Toothed belts in a telescope mount wander sideways on their small steel pinions. At one end of the pinion a bearing follows closely, and this part goes between the two to keep the belt on.

- It slips over a 6 mm journal and turns with it.
- The gap between the pinion's end and the bearing's inner ring is 1.1 mm. The part must fill it, since it also sets the bearing's place.
- The inner ring is 8.9 mm across. Outside that, the bearing's face stands still.
- One piece must serve two pinions. Their belts measure 19.0 and 17.1 mm across the back.
- The seat round the bearing can come level with the bearing's face as the axle floats endwise, but never in front of it. Nothing else comes within 11 mm of the axis.
- Four per mount, 240 a year, in damp air.

A plain washer 1.1 mm thick would fill the gap but rub on the bearing's still outer ring. So the part has two steps: a disc 0.8 mm thick against the pinion and a hub 8 mm across against the inner ring. The hub stays inside the ring's 8.9 mm and holds the disc 0.3 mm off the rest of the bearing.

The disc is 19.5 mm across. That just exceeds the larger belt's 19.0 mm back, so both belts bear on it over their full thickness and one part serves both pinions.

The bore is 6.1 mm, an easy slip over the journal, because the pinion and bearing clamp the part endwise. It is turned from stainless 303 bar, which needs no coating in damp air. A coating would also alter the 1.1 mm length.

CAD program (build123d, mm):

```python
"""Wide flange."""

from collections import namedtuple
from build123d import *

BEARING = {"696": (6, 15, 5), "626": (6, 19, 6), "6804": (20, 32, 7), "6204": (20, 47, 14), "6005": (25, 47, 12), "6808": (40, 52, 7)}
Form = namedtuple("Form", "pitch over back groove tooth")
GT3 = Form(3, 0.381, 0.889, (1.04, 1.2, 0.58), ((0.92, 0), (0.4, 1.1)))
Stage = namedtuple("Stage", "form wheel pinion belt width z face")
THIRD = Stage(GT3, 54, 16, 63, 9, 9.4, 9.5)  # its belt pulls 72 N and can bear 145 N with five teeth in mesh
FLANGE_T = 0.8
WIDE_FLANGE = 19.5
AXLE_D = 8
AXLE_LOW = 8.3


def turned(profile):
    """Revolves a half section (radius, z) about z."""
    revolve(Face(Wire.make_polygon([(r, 0, z) for r, z in profile])), Axis.Z)


def flange_features(d, length):
    """Lies between a pinion and its bearing's inner ring."""
    bore, hub = (BEARING["696"][0] + 0.1) / 2, AXLE_D / 2
    turned([(bore, 0), (d / 2, 0), (d / 2, FLANGE_T), (hub, FLANGE_T), (hub, length), (bore, length)])


with BuildPart() as flange:
    flange_features(WIDE_FLANGE, THIRD.z - AXLE_LOW)

result = flange.part
```
